This is the round table on which a warehouse robot carries a shelf. The shelf weighs 600 kg with its centre up to 150 mm off the turning axis.

The table stands on a slewing ring with eight M8 threads on a 340 mm circle, its face 260 mm above the floor. Table and a 5 mm rubber pad together must end at 275 mm. The pad lies flat on top.

The table turns in a cover opening of 365 mm radius. It carries a guard of 1.5 mm sheet round its rim, and the gap left must stay under 5 mm, to keep fingers out.

On the axis a camera looks up through a clear pane, 150 mm in diameter and 3 mm thick. An M6 screw at (258, −92) from the axis, head down, is the home sensor's target. The sensor's face is 2 mm below that head. 400 a year.

Height leaves 275 − 260 − 5 = 10 mm. I use all of it in aluminium 6061-T6, because an off-centre shelf loads the overhang outside the 340 mm bolt circle. I expect the plate to bend about 1.6 mm near the sensor's target, and this has to be measured.

The diameter is 719 mm. With the guard on, the radius is 361.2 mm, which leaves 3.8 mm to the cover while the cover is centred. It can shift 1 mm on its screws, so the gap is 4.8 mm at worst. With a radius 1 mm smaller, that shift would open one side to 5.8 mm, 0.8 mm too much. On the tight side the guard's screw heads, 2.2 mm high, still clear the cover by 0.6 mm. I ask the guard's designer for an inner radius of 359.7 mm, which leaves 0.2 mm round the plate. Twelve M4 threads in the rim hold the guard, so its screws don't touch the pad.

The eight M8 screws are countersunk, which keeps the top flat. The pane lies in a seat 4 mm deep, 1 mm below the surface, on a ledge 10.3 mm wide round a 130 mm eye.

The plate is cut to outline, then milled for the seat and for 0.4 mm chamfers on both faces. Powder coating follows.

The part in CadQuery (millimetres):

```python
"""Top plate. z = 0 is its underside, which lies on the slewing ring 260 mm above the floor."""

import math
import cadquery as cq


def sin(degrees):
    return math.sin(math.radians(degrees))


def cos(degrees):
    return math.cos(math.radians(degrees))


def bolt_circle(d, count, start=0):
    return [(d / 2 * cos(start + 360 * k / count), d / 2 * sin(start + 360 * k / count)) for k in range(count)]


CLEAR = {3: 3.4, 4: 4.5, 5: 5.5, 6: 6.6, 8: 9, 10: 11}  # clearance holes
SINK = 2.24  # ISO 10642 head, in diameters
EDGE_BREAK = 0.4
PLATE_R = 359.5  # with the guard on, the gap to the cover is 3.8, and 4.8 where the cover sits 1 off centre
PLATE_T = 10
GUARD_SCREWS = 12
RIM_TAP = 13
EYE_D = 130
PANE_D = 150
PANE_SEAT = 4
PANE_ROOM = PANE_D + 0.6
OUTER_BOLTS = bolt_circle(340, 8, 22.5)
HOME_AT = (258, -92)


plate = (
    cq.Workplane("XY")
    .circle(PLATE_R)
    .circle(EYE_D / 2)
    .extrude(PLATE_T)
    .faces(">Z")
    .workplane(origin=(0, 0, 0))
    .hole(PANE_ROOM, PANE_SEAT)
    .faces("<Z or >Z")
    .edges()
    .chamfer(EDGE_BREAK)
)
plate = (
    plate.faces(">Z")
    .workplane(origin=(0, 0, 0))
    .pushPoints(OUTER_BOLTS)
    .cskHole(CLEAR[8], 8 * SINK, 90)
    .pushPoints([HOME_AT])  # the home sensor's target
    .hole(6)
)

rim_hole = (
    cq.Workplane("XZ", origin=(0, 0, PLATE_T / 2))
    .workplane(offset=PLATE_R - RIM_TAP)
    .circle(4 / 2)
    .extrude(RIM_TAP + 1)
)
for k in range(GUARD_SCREWS):
    plate = plate.cut(rim_hole.rotate((0, 0, 0), (0, 0, 1), 360 * k / GUARD_SCREWS))

result = plate
```
